- Tells a forklift's safety circuit that the forks are low: it rides on the moving mast and presses a fixed switch's roller lever.
- Datum: back face of the moving upright, and the lever's pivot height with the mast down.
- Lever: pivot 64 mm behind the face, 52 mm long, roller 18 mm in diameter and 8 mm wide. Free, it points 22° below level; it must be held at about 48°.
- It stays held for the first 115 mm of the mast's rise, and is free by 170 mm. On the way down it must be picked up again smoothly, at up to 75 mm/s.
- A fixed crossbar passes 24 mm behind the upright's face.
- The upright's face is 40 mm wide, and the roller's middle runs 5 mm from its inner edge.
- The roller may sit 5 mm off sideways.
- Indoors, for the truck's life without adjustment; 200 a year.

At 48° the roller's front stands 64 - 52 cos 48° - 9 = 20 mm off the upright. So the cam is a bar 20 mm thick, and it still passes the crossbar with 4 mm to spare.

With the mast down, the roller touches about 38 mm below its pivot. The flat face runs 119 mm down from there, which holds the lever for the required rise, and 16 mm up as a reserve. Below it a ramp at 30° to the travel takes the lever up as the mast comes down. The whole bar is 170 mm long.

A width of 30 mm leaves about 10 mm beside the 8 mm roller, so 5 mm of side error does no harm.

The shape is one flat bar with one bevelled end, so I saw it from S235 and weld it to the upright. 11 mm of its width stand past the face's inner edge; the other 19 mm lie on the face, with a fillet weld along each side of them. Welded, it can't shift; any fine setting belongs on the switch's side.

The part in OpenSCAD (millimetres):

```openscad
// Switch cam. Its ramp faces down, and swings the trailing lever back as the mast closes.
//
// y = 0 is the upright's back face, and the switch lies toward -y. z is the height over the floor with the mast down; the lever's pivot is then at z = 1822.

$fn = 96;

CAM_W = 30;
CAM_T = 20;
CAM_Z = [1630, 1800];
CAM_RAMP = 30;

module cam() {
    rotate([90, 0, 90])
        translate([0, 0, -CAM_W / 2])
            linear_extrude(CAM_W)
                polygon([
                    [0, CAM_Z[0]],
                    [0, CAM_Z[1]],
                    [-CAM_T, CAM_Z[1]],
                    [-CAM_T, CAM_Z[0] + CAM_T / tan(CAM_RAMP)]
                ]);
}

cam();
```
